- Joins motor, gear input and brake in a robot joint. It turns at up to 2,400 rpm with 5 N·m at peak.
- Datum: the plane where the front bearing's inner ring meets its shoulder. Positions run toward the brake.
- Front bearing 25 × 37 × 7 mm: −7 to 0. Behind it stands the motor case's fixed shoulder, bore 34 mm, 0 to 1.5. Rear bearing, same size, sliding under a spring: 42 to 49.
- The gear's wave generator: steel, bore 23 H7, −26 to −7, with a flat 0.7 mm deep from −26 to −13. It pushes with 260 N either way and must come off with a puller.
- Magnet ring: bore 36 mm, 4 to 39, bonded on.
- Brake hub, with the same bore: 52.5 to 66, with a flat of the same depth from 54 to 66. Encoder ring, with a round 23 mm bore: 66 to 68.5.
- A 17 mm tube runs through the middle at another speed.
- Free space ends at −29.8 and 69.
- 240 a year.

The through tube decides the inside: a bore of 18 mm leaves 0.5 mm all round. Under the 23 mm seats that leaves a wall of only 2.5 mm. Torque is no trouble, at under 5 MPa. The press fit is: 0.035 mm of interference presses with about 60 MPa and squeezes the bore to some 310 MPa. Mild steel would yield, so I take heat-treated 42CrMo4.

The shaft is turned from bar, 97.8 mm long, and journals and hub seats are then ground. A flat at each end carries the torque, so the press fits only have to centre.

A circlip groove, 22 mm in diameter, lies in front of the wave generator. The clip shuts generator and bearing ring in against the shoulder, which holds the 260 N both ways. A 38.9 mm collar stops the magnet ring, and its seat is 0.06 mm under size for adhesive.

The model, in build123d:

```python
"""Large rotor shaft. The brief's datum is at z = 72.5, and z runs toward the brake. A circlip shuts the wave generator and the fixed bearing's inner ring in against the shoulder. stock: what the lathe leaves on the diameter of journals and hub seats for grinding."""

import math
from collections import namedtuple
from dataclasses import dataclass
from build123d import *

CAP_HEAD = {3: (5.5, 2.5), 4: (7, 3), 5: (8.5, 4), 6: (10, 5), 8: (13, 6), 10: (16, 8), 12: (18, 10)}  # ISO 4762: head, key
PRESS = 0.02
BOND = 0.06
PLAY = 0.1  # on the diameter of the shaft's nose, in front of the circlip
HUB_PRESS = 0.035
LEAD_IN, EDGE = 0.5, 0.3
Seam = namedtuple("Seam", "outer spigot bore depth screw length inset count")
LARGE_SEAM = Seam(146, 136, 120, 11, 5, 12, 6.1, 10)


class Coupling(namedtuple("Coupling", "outer rim waist spigot bore depth width screw length")):
    """A seam that comes apart, at each joint's output: two rims, piloted and pinned, that a split clamp wedges face to face. z runs from the link's shoulder.

    The two screws pull with 6 kN, which the flank turns into 42 kN along the axis. Peak bending takes 14.5 kN of that,
    and friction alone carries 660 N m, against a peak of 420.
    """

    lip = property(lambda c: c.width / 4)
    face = property(lambda c: c.width / 2)
    screw_x = property(lambda c: (c.outer + c.rim + CLAMP_ROOM) / 4)
    screw_y = property(lambda c: CLAMP_SPLIT / 2 + c.screw + 1)
    pocket = property(lambda c: CAP_HEAD[c.screw][0] + 1.5)

    def flank(self, d):
        """The point of the wedge's flank at that diameter."""
        return d, self.width - self.lip + (self.waist + CLAMP_ROOM - d) / 2 * math.tan(math.radians(CLAMP_FLANK))


CLAMP_FLANK = 20
CLAMP_ROOM = 1.5
CLAMP_SPLIT = 2
LARGE_COUPLING = Coupling(146, 123, 114, 108, 92, 11, 16, 5, 20)
CASE_FLANGE, CLAMP_PILOT, RUNNING_GAP = 3, 1, 0.5
ROLLER_Z = CLAMP_PILOT - CASE_FLANGE  # outer face of the crossed-roller bearing
PRELOAD_GAP, BEARING_LIP = 2, 1.5  # behind the shaft's rear bearing, for a wave spring; the shoulders of both its seats
SKIRT = 3
CASE_CORD = 1.5  # of the O-ring round the gear case
GEAR_RELIEF = 1
MOTOR_THREAD = 6
SEAL_W = 3.5
TUBE_SEAL_W = 4
CLIP_LAND = 2
REAR_PILOT = 2.5
BRAKE_PILOT = 1.5
READER_GAP = 0.5
TAIL_W = 4
BOARD_T = 1.6
BOARD_GAP = 3
HIGH_PILLAR = 10
Plug = namedtuple("Plug", "name pitch mouth reach axis height hole core")
HEAVY_PLUG = Plug("Mega-Fit", 5.7, 14, 27, 4, 10, 1.8, 2.6)  # 23 A a contact, cores to 4 mm2; the bus has two of 2.5 mm2 a pole
SHAFT_FLAT = 0.7
Bearing = namedtuple("Bearing", "name bore outside width seal clip spring clip_room")
WIDE_BEARING = Bearing("6805", 25, 37, 7, (28, 35), (22, 1.2), (0.45, 3.2, 85), 34)


@dataclass(frozen=True)
class Joint:
    """One size of joint. z runs from the housing's face to the cap, x along the neck. All inside the housing is."""

    name: str
    housing: str
    barrel: float
    length: float
    slant: float  # of the cap's seam
    cap_round: float
    neck_z: float
    neck_length: float
    neck_blend: float
    neck: tuple  # a seam or a coupling
    output: Coupling
    clamp: float  # thickness of the clamp ring
    roller: tuple  # crossed-roller bearing: name, bore, outside, width
    case: float  # the gear case's pilot in the housing
    ledge: float  # where its bearing ring stands on the housing
    screw: int  # case and ring gear
    count: int  # of the screws in case and output flange
    case_circle: float
    gear: tuple  # size, ratio, ring's outside, width, bolt circle, lip
    cup: tuple  # outside, length, boss, its bore, bolt circle, screw, count
    hub_z: float  # the face that the cup is bolted to
    bearing: Bearing
    tube: tuple  # outside, bore
    tail: tuple  # its bearing: name, outside
    motor: tuple  # stator's outside, bore, length, rotor's bore
    lead: float  # outside of one phase lead, of 3.3 mm2
    lead_rise: float  # radius at which the phase leads pass the board
    can: float
    can_circle: float
    brake: tuple  # outside, height
    board: float
    bridge: tuple  # the transistors' patch on the board: inner radius, length, width
    plugs: tuple  # at the shaft, at the neck, of the motor
    lengths: tuple  # of the screws for case, ring gear, cup, output flange, brake and motor case
    rating: tuple  # watts, motor's N m, brake's N m, continuous and peak N m at the output
    grams: tuple  # stator, rotor, ring gear, cup, wave generator, crossed-roller bearing, brake

    out = property(lambda j: CASE_FLANGE + j.clamp + RUNNING_GAP + j.output.width)
    mouth = property(lambda j: j.barrel - 2)
    bearing_ring = property(lambda j: j.barrel - 2 * SKIRT)
    case_thread = property(lambda j: j.lengths[0] - j.clamp - CASE_FLANGE - j.ledge)
    ledge_end = property(lambda j: j.ledge + j.case_thread + j.screw + 1)
    roller_pitch = property(lambda j: (j.roller[1] + j.roller[2]) / 2)
    roller_end = property(lambda j: ROLLER_Z + j.roller[3])
    gear_room = property(lambda j: (j.roller_pitch + j.roller[2]) / 2)
    output_boss = property(lambda j: j.roller_pitch - 2)
    output_circle = property(lambda j: j.roller[1] - 16)
    groove = property(lambda j: j.case - 1.6 * CASE_CORD)
    groove_z = property(lambda j: j.ledge + 4)
    output_floor = property(lambda j: j.output.depth - j.out)
    hub_nose = property(lambda j: j.tube[0] + 10)
    cup_boss = property(lambda j: (j.cup[5] + 1) / 2)
    wall_z = property(lambda j: j.hub_z + j.cup[1])
    gear_z = property(lambda j: j.wall_z - j.gear[3])
    motor_circle = property(lambda j: (j.gear[2] + j.case - 1) / 2)
    flute_z = property(lambda j: j.gear_z + j.lengths[5] - MOTOR_THREAD)
    seal_z = property(lambda j: j.wall_z + GEAR_RELIEF)
    front_z = property(lambda j: j.seal_z + SEAL_W + 1)  # the fixed bearing
    wall_end = property(lambda j: j.front_z + j.bearing.width)
    stator_z = property(lambda j: j.wall_end + BEARING_LIP + RUNNING_GAP)
    can_end = property(lambda j: j.stator_z + j.motor[2] + 1 + REAR_PILOT)
    rear_z = property(lambda j: j.can_end - BEARING_LIP - PRELOAD_GAP)  # the floating bearing
    brake_z = property(lambda j: j.can_end + j.bearing.width)
    brake_end = property(lambda j: j.brake_z + j.brake[1])
    encoder = property(lambda j: j.bearing.bore + 13)
    reader_z = property(lambda j: j.brake_end + READER_GAP + BOARD_T)
    tail_z = property(lambda j: j.brake_end + 5.5)
    tube_end = property(lambda j: j.tail_z + TAIL_W + LEAD_IN)
    cover_z = property(lambda j: j.brake_z + BRAKE_PILOT)
    cover_end = property(lambda j: j.tail_z + 2.5)
    board_z = property(lambda j: j.cover_end + BOARD_GAP)
    board_top = property(lambda j: j.board_z + BOARD_T)
    cap_z = property(lambda j: j.board_top + HIGH_PILLAR)
    shaft_seat = property(lambda j: j.bearing.bore - 2)
    cam_z = property(lambda j: j.gear_z + 0.5)
    clip_z = property(lambda j: j.cam_z - j.bearing.clip[1] - 0.1)
    shaft_z = property(lambda j: j.clip_z - CLIP_LAND)
    nose_z = property(lambda j: j.shaft_z - RUNNING_GAP - TUBE_SEAL_W)
    tube_seal = property(lambda j: j.bearing.clip_room + 1)
    lead_radius = property(lambda j: j.motor[0] / 2 - 2 * j.lead)
    lead_hole = property(lambda j: 2.3 * j.lead)
    sleeve = property(lambda j: 3 * j.lead)
    brake_disc = property(lambda j: j.motor[0] - 8 * j.lead)
    neck_rise = property(lambda j: j.can / 2 + 4)
    shaft_pins = property(lambda j: j.tube[0] / 2 + 5.5 + j.plugs[0].reach)
    neck_pins = property(lambda j: j.neck_rise - 3 * j.plugs[1].core - j.plugs[1].reach)
    motor_pins = property(lambda j: j.lead_rise - 3 * j.lead - j.plugs[2].reach)
    shaft_signals = property(lambda j: j.tube[0] / 2 + 14)
    neck_signals = property(lambda j: j.board / 2 - 11)
    top_plugs = property(lambda j: j.board / 2 - 9)


LARGE = Joint("Large", "Large housing", barrel=150, length=170, slant=18, cap_round=13, neck_z=77.5, neck_length=81, neck_blend=0, neck=LARGE_SEAM, output=LARGE_COUPLING,
              clamp=5, roller=("RB8016", 80, 120, 16), case=124, ledge=20, screw=5, count=12, case_circle=133, gear=(32, 120, 110, 14, 100, 90), cup=(82, 42, 52, 26, 40, 8, 8), hub_z=18,
              bearing=WIDE_BEARING, tube=(17, 14), tail=("6703", 23), motor=(106, 64, 40, 36), lead=3, lead_rise=60, can=123, can_circle=114, brake=(104, 16),
              board=125, bridge=(20.5, 12, 37), plugs=(HEAVY_PLUG, HEAVY_PLUG, HEAVY_PLUG), lengths=(40, 22, 16, 25, 25, 30),
              rating=(1000, 3.3, 4.5, 280, 420), grams=(1340, 420, 430, 110, 360, 700, 780))


def outline(points, plane=Plane.XY):
    """A closed outline through (u, v) or (u, v, corner): a positive corner is a radius, a negative one a chamfer."""
    spots = [Vector(*p[:2]) for p in points]
    corners = []
    for k, (point, here) in enumerate(zip(points, spots)):
        size = point[2] if len(point) > 2 else 0
        back, on = (spots[k - 1] - here).normalized(), (spots[(k + 1) % len(spots)] - here).normalized()
        half = math.radians(back.get_angle(on)) / 2
        run = size / math.tan(half) if size > 0 else -size
        crest = here + (back + on).normalized() * (size / math.sin(half) - size) if size > 0 else None
        corners.append((here + back * run, crest, here + on * run))
    edges = []
    for (start, crest, end), following in zip(corners, corners[1:] + corners[:1]):
        if (end - start).length > 1e-6:
            edges.append(Edge.make_three_point_arc(start, crest, end) if crest is not None else Edge.make_line(start, end))
        if (following[0] - end).length > 1e-6:
            edges.append(Edge.make_line(end, following[0]))
    return plane * Face(Wire(edges))


def half_section(points):
    """The section of a turned piece, from (diameter, z[, corner])."""
    return outline([(d / 2, *rest) for d, *rest in points], Plane.XZ)


def flat_side(j, z0, z1, play=0.0):
    """What lies beyond the flat that keys the wave generator or the brake's hub to the shaft."""
    return Pos(j.shaft_seat / 2 - SHAFT_FLAT - play, 0, z0) * Box(SHAFT_FLAT + 1, j.shaft_seat / 2, z1 - z0, align=(Align.MIN, Align.CENTER, Align.MIN), mode=Mode.PRIVATE)


def shaft_flats(j):
    return (j.shaft_z - 1, j.wall_z), (j.brake_z + 1, j.brake_end + 1)


def journals(j):
    return (j.front_z + EDGE, j.wall_end), (j.rear_z, j.brake_z)


j = LARGE
stock = 0

journal, rotor, groove, nose = j.bearing.bore, j.motor[3] - BOND, j.bearing.clip[0], j.shaft_seat - PLAY
(front, _), (rear, _), rotor_z = *journals(j), j.stator_z + 2
seat, step, bore = journal + PRESS / 2 + stock, j.shaft_seat + HUB_PRESS + stock, j.tube[0] + 1
with BuildPart() as shaft:
    revolve(half_section([
        (bore, j.shaft_z), (nose, j.shaft_z, -LEAD_IN), (nose, j.clip_z), (groove, j.clip_z), (groove, j.cam_z), (step, j.cam_z),
        (step, front), (seat, front, -0.3), (seat, j.wall_end), (journal + 2.5, j.wall_end), (journal + 2.5, j.stator_z),
        (rotor + 3, j.stator_z), (rotor + 3, rotor_z), (rotor, rotor_z), (rotor, rear - 2, -LEAD_IN), (journal + 2.5, rear - 2), (journal + 2.5, rear),
        (seat, rear), (seat, j.brake_z, -0.3), (step, j.brake_z), (step, j.brake_end, -0.3 - stock / 2), (bore, j.brake_end)]), Axis.Z)
    add([flat_side(j, *ends, BOND / 2) for ends in shaft_flats(j)], mode=Mode.SUBTRACT)

result = shaft.part
```
